- Holds the motor that pushes a drawer, and above it the fan that draws air through the drawer's heat sink.
- Datum: middle of the module x = 0, motor's mounting face y = 0 (drawer towards −y), top of the base plate z = 0; mm.
- Base plate: M4 threads at x ±26, y −16.
- Motor: NEMA 17, 42.3 square, spigot Ø22, four M3 on a 31 square, screw axis at z 27, body behind.
- The screw must be able to line up with a nut on the drawer that may lie a few tenths off.
- Fan: 60 × 60 × 25, bore 57, holes on a 50 square, axis at z 80, body behind. An air shroud 62 square sits in front on the same four screws.
- Push along the screw: 60 N at most.
- Two cable mounts, 12.5 square, stick on behind at x ±31.5, z 30.
- Neighbouring modules stand at 98 pitch.
- 3,600 a year.

Motor and fan share one mounting plane, so one upright plate with a foot does the job: 2 mm galvanised sheet, laser-cut, with a single bend. It is 76 mm wide, which holds the cable mounts beside the motor and leaves room between modules, and 111 mm high, level with the top of the shroud.

The push acts 27 mm above the base. That gives 60 × 27 = 1,620 N·mm at the bend, where the section modulus is 76 × 2² / 6 = 51 mm³, so about 32 MPa. No side gussets are needed.

The motor's holes are made large on purpose: 22.9 mm for the spigot and 4.1 mm for the M3 screws. The motor can shift by about 0.4 mm, and is tightened with the nut run up close, so the screw doesn't bind. The fan opening is 57 mm across, the full bore of the fan. The foot reaches 24 mm forward, towards the drawer, where a driver gets at its two screws before the shroud goes on.

The part in FreeCAD (millimetres):

```python
"""Drive bracket. The brief's datum lies at x = 0, y = 264, z = 92 here; the axes run the same way."""

import math

import FreeCAD as App
import Part
from FreeCAD import Vector

X, Y, Z = Vector(1, 0, 0), Vector(0, 1, 0), Vector(0, 0, 1)
SIDES = (-1, 1)
STEEL = 2
DECK = 92
DRAWER_SCREW_Z = 119
BRACKET_Y = 264
FAN_Z = 172
THROAT = 62
NEMA17 = (42.3, 31)
DRAWER_FAN = (60, 25, 50)


def grid(place, wide, long):
    return [place + X * (a * wide / 2) + Z * (b * long / 2) for a in SIDES for b in SIDES]


DRAWER_DRIVE = Vector(0, BRACKET_Y, DRAWER_SCREW_Z)
BRACKET_SCREWS = [Vector(s * 26, BRACKET_Y - 16, DECK) for s in SIDES]
SHROUD_SEAT = Vector(0, BRACKET_Y, FAN_Z)
SHROUD_SCREWS = grid(SHROUD_SEAT, DRAWER_FAN[2], DRAWER_FAN[2])


def drill(seats, d, along):
    """Cutters through the sheet, centred on seats on its outside."""
    return [Part.makeCylinder(d / 2, 4 * STEEL, p - along * (2 * STEEL), along) for p in seats]


def drill_motor(motor, play=0.7):
    """The motor floats in its holes, and is tightened with its nut run up close."""
    return drill([motor], 22.2 + play, Y) + drill(grid(motor, NEMA17[1], NEMA17[1]), 3.4 + play, Y)


def angle(corner, out, up, width, root, leg, t, r=None):
    """Bent sheet: root runs along out to the outside corner, and leg rises from there along up."""
    r = r or t
    side = out.cross(up)
    bend = r + t
    k = math.sqrt(0.5)

    def at(x, y):
        return corner + out * x + up * y - side * (width / 2)

    section = Part.Wire([
        Part.makeLine(at(-root, 0), at(-bend, 0)),
        Part.Arc(at(-bend, 0), at(-bend + bend * k, bend - bend * k), at(0, bend)).toShape(),
        Part.makeLine(at(0, bend), at(0, leg)),
        Part.makeLine(at(0, leg), at(-t, leg)),
        Part.makeLine(at(-t, leg), at(-t, bend)),
        Part.Arc(at(-t, bend), at(-bend + r * k, bend - r * k), at(-bend, t)).toShape(),
        Part.makeLine(at(-bend, t), at(-root, t)),
        Part.makeLine(at(-root, t), at(-root, 0)),
    ])
    return Part.Face(section).extrude(side * width)


bracket = angle(Vector(0, BRACKET_Y, DECK), Y, Z, 76, 24, FAN_Z + THROAT / 2 - DECK, STEEL)
holes = drill_motor(DRAWER_DRIVE)
holes += drill([SHROUD_SEAT], DRAWER_FAN[0] - 3, Y)
holes += drill(SHROUD_SCREWS, 4.5, Y) + drill(BRACKET_SCREWS, 4.5, Z)

result = bracket.cut(holes)
Part.show(result)
```
